This is the shell of an outdoor electrical box on the side of a lifting machine's column, open on the side away from the column; separate 3 mm plates close its top and bottom, and a lid of 300 × 320 mm its mouth. From the middle of its back, with x to the rear, the column has M8 bolts at x −20 and 100, 123 mm up and down, and a 28 mm cable sleeve at x 40, 123 up; the lid's six M5 screws lie at x ±136, at 0 and 143 mm up and down. A panel of 240 × 296 mm goes in through the mouth, controls reach 157 mm out from the column, and the rear wall carries two gauges with 9.7 mm necks, 37 and 97 up, and a 22 mm sounder, 33 down, all 138 mm out; 150 are needed a year.

One strip of 3 mm S235 can make the back, both side walls and the lips for the lid. I laser-cut it and fold it four times, with a 3 mm inside radius, so there are no welded corners along its height. It is 314 mm high, which leaves 3 mm each for the top and bottom plates.

The lips are 24 mm wide. They leave a 252 mm mouth, so the 240 mm panel goes in already wired, and they still have room for the lid's screws. Holes of 6.4 mm take self-clinching M5 nuts, because 3 mm sheet is thin for a thread that is opened at every service.

A depth of 191 mm leaves about 30 mm between the controls and the lips for cables. The back has 9 mm bolt holes and the 28 mm sleeve hole; the rear wall has two 10 mm holes and one of 22.3 mm.

The part in build123d (millimetres):

```python
"""Control box."""

import math
from build123d import *

SHEET = 3
PLATE = 12
BEND_R = 3
CLEAR = {3: 3.4, 4: 4.5, 5: 5.5, 6: 6.6, 8: 9, 10: 11, 12: 13.5}  # clearance holes, ISO 273
SPINE_IN = 55  # half the gap between the column's two side plates
SPINE_Y = SPINE_IN + PLATE
BOX_X, BOX_Z, BOX_DEEP, BOX_LIP = (1085, 1385), (828, 1148), 191, 24
BOX_L, BOX_H = BOX_X[1] - BOX_X[0], BOX_Z[1] - BOX_Z[0] - 2 * SHEET
BOX_MID = (sum(BOX_X) / 2, sum(BOX_Z) / 2)
BOX_PATH = [(BOX_LIP - BOX_L / 2, BOX_DEEP), (-BOX_L / 2, BOX_DEEP), (-BOX_L / 2, 0), (BOX_L / 2, 0), (BOX_L / 2, BOX_DEEP), (BOX_L / 2 - BOX_LIP, BOX_DEEP)]
LID_SCREWS = [(a * (BOX_L / 2 - 14), b * 143) for a in (-1, 1) for b in (-1, 0, 1)]
BOX_BOLTS = [(x, z) for x in (1215, 1335) for z in (865, 1111)]
CROSS_WAY, CROSS_WAY_D = (1275, 1111), 28  # from box to box through the column
CLINCH_HOLE = 6.4  # M5 self-clinching nuts
CONTROL_Y = 205
BUTTON_HOLE = 22.3
DIAL_Z = (1025, 1085)
DIAL_HOLE = 10
SOUNDER_Z = 955


def polar(r, degrees, about=(0, 0)):
    return (about[0] + r * math.cos(math.radians(degrees)), about[1] + r * math.sin(math.radians(degrees)))


def heading(a, b):
    return math.degrees(math.atan2(b[1] - a[1], b[0] - a[0]))


def outline(corners):
    """A polygon; a third number rounds that corner."""
    with BuildSketch() as sketch:
        Polygon(*[corner[:2] for corner in corners], align=None)
        for x, y, *radius in corners:
            if radius:
                fillet(sketch.vertices().sort_by_distance((x, y, 0))[0], radius[0])
    return sketch.sketch


def inside(path, t):
    """The inner face of a strip whose outer face follows a path that only turns left."""
    ways = [heading(a, b) for a, b in zip(path, path[1:])]
    turns = [(b - a) % 360 for a, b in zip(ways, ways[1:])]
    corners = [polar(t / math.cos(math.radians(turn / 2)), way + 90 + turn / 2, p) for p, way, turn in zip(path[1:], ways, turns)]
    return [polar(t, ways[0] + 90, path[0]), *corners, polar(t, ways[-1] + 90, path[-1])]


def bent(path, t):
    """Section of a strip that is bent along that path."""
    inner = inside(path, t)
    return outline([path[0], *[(*p, BEND_R + t) for p in path[1:-1]], path[-1], inner[-1], *[(*p, BEND_R) for p in inner[-2:0:-1]], inner[0]])


def facing(at, way):
    """A place whose z points that way."""
    return Plane(at, z_dir=way).location


def box_shell(hand):
    """Back, two walls and two lips; y points away from the column. hand = -1 mirrors the back's holes, for a box on the column's other side."""
    def on_back(points):
        return [facing((hand * (x - BOX_MID[0]), 0, z - BOX_MID[1]), (0, 1, 0)) for x, z in points]

    with BuildPart() as shell:
        extrude(bent(BOX_PATH, SHEET), amount=BOX_H / 2, both=True)
        with Locations(*on_back(BOX_BOLTS)):
            Hole(CLEAR[8] / 2, SHEET)
        with Locations(*on_back([CROSS_WAY])):
            Hole(CROSS_WAY_D / 2, SHEET)
        with Locations(*[facing((x, BOX_DEEP, z), (0, 1, 0)) for x, z in LID_SCREWS]):
            Hole(CLINCH_HOLE / 2, SHEET)
    return shell.part


REAR_HOLES = {DIAL_HOLE: DIAL_Z, BUTTON_HOLE: [SOUNDER_Z]}

with BuildPart() as box:
    add(box_shell(1))
    for d, levels in REAR_HOLES.items():
        with Locations(*[facing((BOX_L / 2, CONTROL_Y - SPINE_Y, z - BOX_MID[1]), (1, 0, 0)) for z in levels]):
            Hole(d / 2, SHEET)

result = box.part
```
